We need the top cover for one half of a pool-cleaning robot, 4,000 a year. It lives in chlorinated water and sun, and takes knocks but no working load beyond the swung-down handle, which comes to rest on it above the wall sensor.

Datum: pump axis and floor; x outboard, y along travel.

- Housing below: 312 x 198 mm, roof at 240. Screw posts at x ±112, y ±45, tops at 265.
- Outlet duct: 78 mm across, top at 278. A 104 mm grille sits there, with screws at x ±46.
- Pump screws in the roof, on a 90 mm circle at 45 degrees: reachable from above.
- Wall sensor: 18 mm barrel at x −106, height 134, facing +y from about y 200; screws ±17.
- Outer end: inside it a steel plate, outer face at x 159, top at 256, its screw heads out to x 161.8; on the plate a 26 mm handle foot at height 236, and driver access at y ±14, height 203. The track cover below is an arc of radius 239, top at 152.
- Rollers: radius 52, at y ±157.5, height 52.
- Room: x −160 to +173, y ±210, height 300.

Air must escape as the robot sinks.

Sun and pool water point to ASA, and a double-curved shell with this many openings to injection moulding. The wall is 3 mm. The rim sits at 96 mm and 199 mm out, so the shell covers the tops of the rollers with about 11 mm to spare at rim height. At the vee panel, which runs down to the rim and lies 4 mm further in, that falls to about 7 mm, and the rim's inner edge passes 4 mm from the roller.

Four wells sink the screws to a floor at 268 mm, whose underside rests on the posts at 265. A 78.4 mm hole clears the duct, and a dish round it seats the grille at 278. Four slots under the grille let a driver reach the pump's screws, and four 3 x 36 mm slots vent air.

The sensor gets a pod with a nearly upright face. Its holes, and the handle and driver holes in the outer end, lie across the pull, so they need two slides. The notches over the track cover and round the housing are open at the rim and need none. The end walls lean 1 degree for draft. A shallow vee panel, 4 mm deep, crosses the top.

The model, in build123d:

```python
"""Hood."""

import math
from functools import cache
from build123d import *
from build123d.topology import topo_explore_connected_faces

WALL = 3
DRAFT = 1.5
CORNER_R = 1.5
CLEAR = {3: 3.4, 3.5: 4, 4: 4.5, 4.2: 4.8, 5: 5.5, 6: 6.6}  # clearance holes
AXLE_Y, AXLE_Z = 157.5, 52
PULLEY_Z = 110
PLATE_X = 327
COVER_END_R = 29
COVER_TOP = 152
BAY_X = 171
BODY_L = 198
ROOF_Z = 240
DUCT_D, DUCT_TOP = 72, 278
HOOD_X0, HOOD_X1, HOOD_Z, HOOD_HALF = 13, 338.5, 96, 199
HOOD_TOP, HOOD_CROWN, HOOD_SHOULDER, HOOD_LEAN, HOOD_EDGE_R = 290, 900, 180, 4, 12
NOTCH_DEPTHS = (17.5, 10)  # of the notches in the outer and the inner end
VEE_DEPTH, VEE_FOOT, VEE_ANGLE = 4, 26, 15
VENT, VENT_X = (3, 36), (86, 93)  # slots that let the air out as it sinks
DISH_D, HOOD_SCREW, WELL_D, WELL_Z = 108, (112, 45), 12, 268
EYE_X, EYE_Z, EYE_Y, EYE_POD, EYE_D, EYE_SCREW = -106, 134, 200, (64, 168), 18, 17
GRILLE_SCREW_R = 46
CASE_MOUNTS = [(x, y) for y in (36, 93) for x in (-14, 14)]
LEG_PCD = 90
PIVOT_Z = 236
PIVOT_FOOT = (26, 6)


def tan(degrees):
    return math.tan(math.radians(degrees))


def both(x, y):
    return [(x, y), (-x, y)]


def corners(x, y):
    return both(x, y) + both(x, -y)


def root(f, low, high):
    for _ in range(50):
        middle = (low + high) / 2
        low, high = (middle, high) if f(middle) * f(low) > 0 else (low, middle)
    return low


ARCH_R = root(lambda r: math.hypot(AXLE_Y, AXLE_Z - COVER_TOP + r) + COVER_END_R - r, COVER_TOP, 1000)
ARCH_Z = COVER_TOP - ARCH_R


def rounded(width, length, r=0.0, at=(0, 0)):
    with BuildSketch() as sketch, Locations(at):
        RectangleRounded(width, length, r) if r else Rectangle(width, length)
    return sketch.sketch


def outline(points, r=0.0):
    area = sum(a[0] * b[1] - a[1] * b[0] for a, b in zip(points, points[1:] + points[:1]))
    with BuildSketch() as sketch:
        Polygon(*(points if area > 0 else points[::-1]), align=None)
        if r:
            fillet(sketch.vertices(), r)
    return sketch.sketch


def symmetric(half):
    return half + [(-x, y) for x, y in half[::-1] if x]


def rod(d, z0, z1, draft=0.0, mode=Mode.ADD):
    """A round feature at each current location: d across at z0, narrowing by the draft toward z1."""
    plane, height = Plane((0, 0, z0), x_dir=(1, 0, 0), z_dir=(0, 0, z1 - z0)), abs(z1 - z0)
    add(Solid.make_cone(d / 2, d / 2 - height * tan(draft), height, plane) if draft else Solid.make_cylinder(d / 2, height, plane), mode=mode)


def bore(d, z0, z1, draft=0.0):
    rod(d, z0, z1, draft, Mode.SUBTRACT)


def prism(sketch, z0, z1, draft=0.0, mode=Mode.ADD):
    """The sketch extruded from z0 to z1 at each current location, narrowing by the draft."""
    solids = []
    for face in sketch.faces():
        face, way = face if face.normal_at().Z > 0 else -face, Vector(0, 0, abs(z1 - z0))
        solid = Solid.extrude_taper(face, way, draft) if draft else Solid.extrude(face, way)
        solids.append((solid if z1 > z0 else solid.mirror(Plane.XY)).moved(Pos(0, 0, z0)))
    add(solids, mode=mode)


def inside_corners(builder, where=lambda edge: True):
    """Of the edges that pass that test, those where two faces meet in a sharp inside corner."""
    def notch(edge):
        one, *_, other = [Face(face).normal_at(edge @ 0.5) for face in topo_explore_connected_faces(edge)] * 2
        return one.get_angle(other) > 30 and builder.solid().is_inside(edge @ 0.5 + (one - other) * 0.05)
    return builder.edges().filter_by(where).filter_by(notch)


def end_wall(side):
    """Frames with their Z out through a housing's end wall or long wall, and their Y up."""
    return Plane((0, 0, 0), x_dir=(0, side, 0), z_dir=(side, 0, 0)).location


def long_wall(side):
    return Plane((0, 0, 0), x_dir=(-side, 0, 0), z_dir=(0, side, 0)).location


def on(frame, points):
    return [frame * Pos(*point) for point in points]


def dome(half, top, foot, inset):
    """The hood's section along travel."""
    low = foot - 30
    lean = lambda z: half - inset / math.cos(math.radians(HOOD_LEAN)) - (z - foot) * tan(HOOD_LEAN)
    with BuildSketch() as sketch:
        add(outline(symmetric([(lean(low), low), (lean(top - inset), top - inset)])))
        fillet(sketch.vertices().group_by(Axis.Y)[-1], HOOD_SHOULDER - HOOD_HALF + half - inset)
    return sketch.sketch


def hood_vault(inset, x0, x1):
    """The dome's section swung over the crown, cut off at the rim and between two leaning ends."""
    crown = Axis((0, 0, HOOD_TOP - HOOD_CROWN), (0, 1, 0))
    with BuildPart() as vault:
        section = Plane.YZ * dome(HOOD_HALF, HOOD_TOP, HOOD_Z, inset).face()
        add(Solid.revolve(section.rotate(crown, -14), 28, crown))
        with BuildSketch(Plane.XZ):
            lean = (HOOD_TOP + 1 - HOOD_Z) * tan(1)
            add(outline([(x0, HOOD_Z), (x1, HOOD_Z), (x1 - lean, HOOD_TOP + 1), (x0 + lean, HOOD_TOP + 1)]))
        extrude(amount=HOOD_HALF + 5, both=True, mode=Mode.INTERSECT)
    return vault.part


def sensor_pod(inset):
    with BuildPart() as pod:
        prism(rounded(EYE_POD[0] - 2 * inset, 60 - 2 * inset, 9 - inset, (EYE_X, EYE_Y - 30)), HOOD_Z, EYE_POD[1] - inset, DRAFT)
        fillet(pod.edges().group_by(Axis.Z)[-1], 6 - inset)
    return pod.part


@cache
def hood_body(inset):
    """The hood as a solid, or the room inside it."""
    foot = VEE_FOOT + inset / math.cos(math.radians(VEE_ANGLE))
    with BuildPart() as body:
        add(hood_vault(inset, HOOD_X0 - BAY_X + inset, HOOD_X1 - BAY_X - inset))
        ends = body.faces().filter_by(GeomType.PLANE).filter_by(lambda face: abs(face.normal_at().X) > 0.9)
        fillet(ends.edges().filter_by(lambda edge: edge.center().Z > HOOD_Z + 1), HOOD_EDGE_R - inset)
        with BuildSketch(Plane.XZ):
            add(outline(symmetric([(foot, HOOD_Z), (foot + (HOOD_TOP + 1 - HOOD_Z) * tan(VEE_ANGLE), HOOD_TOP + 1)])))
        extrude(amount=HOOD_HALF + 5, both=True, mode=Mode.SUBTRACT)
        add(hood_vault(inset + VEE_DEPTH, -DISH_D, DISH_D))
        add(sensor_pod(inset))
        if not inset:
            fillet(inside_corners(body, lambda edge: abs(edge.center().X - EYE_X) < EYE_POD[0] / 2 and edge.center().Z < EYE_POD[1] + 1), CORNER_R)
        bore(DISH_D + 4 + 2 * inset, HOOD_TOP + 1, DUCT_TOP - inset, 8)
        with Locations(corners(*HOOD_SCREW)):
            bore(WELL_D + 1 + 2 * inset, HOOD_TOP, WELL_Z - inset, 2)
        if inset:
            fillet(body.edges(Select.NEW).filter_by(lambda edge: edge.bounding_box().min.Z > WELL_Z), CORNER_R)
    return body.part


def hood_notches():
    """The notches in the hood's ends, each with its frame and the face of that end: over the track, and round the housing."""
    with BuildSketch() as outer, Locations((0, ARCH_Z)):
        Circle(ARCH_R + 2)
    inner = outline(symmetric([(BODY_L / 2 + 6, HOOD_Z - 20), (BODY_L / 2 - 4, ROOF_Z + 2)]), 12)
    return [(outer.sketch, end_wall(1), HOOD_X1 - BAY_X), (inner, end_wall(-1), BAY_X - HOOD_X0)]


@cache
def hood_openings():
    """What is open through the hood: along the pull, in the pod, and in the outer end."""
    with BuildPart() as upright:
        rod(DUCT_D + 2 * WALL + 0.4, DUCT_TOP - 2 * WALL, DUCT_TOP + 1)
        with Locations(both(GRILLE_SCREW_R, 0)):
            rod(CLEAR[3.5], DUCT_TOP - 2 * WALL, DUCT_TOP + 1)
        with Locations(corners(*HOOD_SCREW)):
            rod(CLEAR[4.2], WELL_Z - 2 * WALL, WELL_Z + 1)
        with PolarLocations(LEG_PCD / 2 - 4, 4, 45):
            prism(rounded(17, 9, 4), DUCT_TOP - 2 * WALL, DUCT_TOP + 1)  # a driver reaches the pump's screws
        with Locations([place for x in VENT_X for place in both(x, 0)]):
            prism(rounded(*VENT, 1.4), DUCT_TOP - 2 * WALL, HOOD_TOP)
        for (notch, frame, face), deep in zip(hood_notches(), NOTCH_DEPTHS):
            with Locations(frame):
                prism(notch, face - deep, face + 1)
    with BuildPart() as pod:
        with Locations(long_wall(1) * Pos(-EYE_X, EYE_Z)):
            rod(EYE_D + 0.6, EYE_Y - 7, EYE_Y + 40)
            with Locations(both(EYE_SCREW, 0)):
                rod(CLEAR[4], EYE_Y - 7, EYE_Y + 40)
    with BuildPart() as end:
        with Locations(end_wall(1) * Pos(0, PIVOT_Z)):
            rod(PIVOT_FOOT[0] + 2, PLATE_X - BAY_X, HOOD_X1 - BAY_X + 40)
        with Locations(on(end_wall(1) * Pos(0, PULLEY_Z), CASE_MOUNTS[2:])):
            rod(10, PLATE_X - BAY_X, HOOD_X1 - BAY_X + 40)  # a driver reaches the drive unit's upper screws
    return upright.part, pod.part, end.part


with BuildPart() as hood:
    add(hood_body(0))
    add(hood_body(WALL), mode=Mode.SUBTRACT)
    for opening in hood_openings():
        add(opening, mode=Mode.SUBTRACT)

result = hood.part
```
